Carrier of a cat toy's whirling tail. Heights count from the step where the shaft's flats begin.
- Shaft: Ø5.8 mm, two flats 4.8 mm apart, up to +3.3 mm; a Ø8 sleeve ends at 0 and supports the hub.
- Tail tape: woven, 0.5 mm thick, 10 mm wide, underside at +2.9 mm. It has an eye Ø20 mm with a hole Ø8.9 on the axis, and a hole Ø3.5 at 13.5 mm. The stiff felt begins 28 mm out; at least 8 mm of tape must be free to twist.
- A flat clamping plate, 1.5 mm thick, lies on top at +3.3 mm and needs locating 13.5 mm to each side, where it has holes Ø3.6; a screw in the shaft's end holds it.
- Below: a fixed floor at −3.1 mm with a collar, Ø17.8 mm, up to −0.7 mm. Hair must be kept from the shaft.
- 107 rpm both ways; a cat pulls with 30 N. 60,000 a year.

The tape must be held firmly yet stay free where it twists. A body of 18 mm radius leaves 10 mm of free tape before the felt. The tape lies in a recess 0.4 mm deep, so that the plate squeezes it by 0.1 mm. The pull itself goes into a boss, Ø8.8, through the tape's eye and into a peg, Ø3.4, through its second hole. A twin peg opposite helps to locate the plate. A gap in the rim, 10.4 mm wide, lets the tape out.

Against hair, a skirt hangs down to 0.8 mm above the floor and overlaps the collar by 1.6 mm. It never touches, so it costs no torque.

I mould the hub in acetal, which is tough enough for small pegs. The web is 1.5 mm and the skirt 1.3 mm thick, rounded at its root inside. The pegs are cored from below against sink marks. The bore has 0.15 mm of play over shaft and flats. Two sides of the body are flat, 28 mm apart.

CAD program (CadQuery, mm):

```python
"""Hub. Z counts from the table under the toy: the brief's zero, the step where the shaft's flats begin, is at HUB_Z = 27.1. The tail leaves toward +X."""

from math import radians, sqrt, tan
import cadquery as cq

DRAFT = 0.6
SLOPE = tan(radians(DRAFT))
WEB_T = 1.5
SPINDLE_D = 5.8
SHAFT_FLATS = 4.8
SLIP = 0.15
HUB_R, HUB_FLATS, HUB_SKIRT_Z, HUB_Z, HUB_FACE_Z, HUB_TOP_Z, HUB_WALL = 18, 28, 24.8, 27.1, 30, 30.4, 1.3
HUB_BOSS_D = SPINDLE_D + 3
PEG_X = 13.5
PEG_D = 3.4
TAIL_ROOT = 28
TAIL_SIDE = [(TAIL_ROOT, 5), (55, 5), (95, 3.5), (128, 1.2)]


def pillars(spots, d, root, tip):
    """Round bosses or wells with draft, d across at the tip."""
    length = abs(tip - root)
    cone = cq.Solid.makeCone(
        d / 2 + length * SLOPE, d / 2, length, cq.Vector(0, 0, root), cq.Vector(0, 0, tip - root)
    )
    return cq.Workplane("XY").pushPoints(spots).eachpoint(lambda loc: cone.moved(loc))


def bores(spots, d, mouth, end):
    """Holes formed by straight core pins."""
    return cq.Workplane("XY", origin=(0, 0, mouth)).pushPoints(spots).circle(d / 2).extrude(end - mouth)


def hub_outline(z, inset=0):
    """A circle with two flats and rounded corners, drawn at height z."""
    r, y, corner = HUB_R - inset, HUB_FLATS / 2 - inset, 4 - inset
    # centre of the corner's arc, and the point where it meets the big circle
    cx, cy = sqrt((r - corner) ** 2 - (y - corner) ** 2), y - corner
    ax, ay = cx * r / (r - corner), cy * r / (r - corner)
    return (
        cq.Workplane("XY", origin=(0, 0, z))
        .moveTo(-cx, y)
        .lineTo(cx, y)
        .tangentArcPoint((ax, ay), relative=False)
        .threePointArc((r, 0), (ax, -ay))
        .tangentArcPoint((cx, -y), relative=False)
        .lineTo(-cx, -y)
        .tangentArcPoint((-ax, -ay), relative=False)
        .threePointArc((-r, 0), (-ax, ay))
        .tangentArcPoint((-cx, y), relative=False)
        .close()
    )


def flatted(d, flats, z, length):
    section = cq.Workplane("XY", origin=(0, 0, z))
    return section.circle(d / 2).extrude(length).intersect(section.rect(flats, d + 1).extrude(length))


def make_hub():
    skirt_well = (
        hub_outline(HUB_SKIRT_Z, HUB_WALL)
        .extrude(HUB_FACE_Z - WEB_T - HUB_SKIRT_Z, taper=DRAFT)
        .faces(">Z")
        .edges()
        .fillet(HUB_WALL / 2)
    )
    tail_gap = cq.Workplane("XY", origin=(HUB_R, 0, HUB_FACE_Z)).box(
        8, 2 * TAIL_SIDE[0][1] + 0.4, 3, centered=(True, True, False)
    )
    return (
        hub_outline(HUB_SKIRT_Z)
        .extrude(HUB_TOP_Z - HUB_SKIRT_Z, taper=DRAFT)
        .cut(hub_outline(HUB_FACE_Z, HUB_WALL).extrude(3))
        .cut(skirt_well)
        .cut(tail_gap)
        .union(pillars([(0, 0)], HUB_BOSS_D, HUB_FACE_Z, HUB_TOP_Z))
        .union(pillars([(0, 0)], HUB_BOSS_D, HUB_FACE_Z - WEB_T, HUB_Z))
        .union(pillars([(PEG_X, 0), (-PEG_X, 0)], PEG_D, HUB_FACE_Z, HUB_TOP_Z + 1.2))
        .cut(bores([(PEG_X, 0), (-PEG_X, 0)], PEG_D - 2, HUB_Z, HUB_TOP_Z))
        .cut(flatted(SPINDLE_D + SLIP, SHAFT_FLATS + SLIP, HUB_Z, 5))
    )


result = make_hub()
```
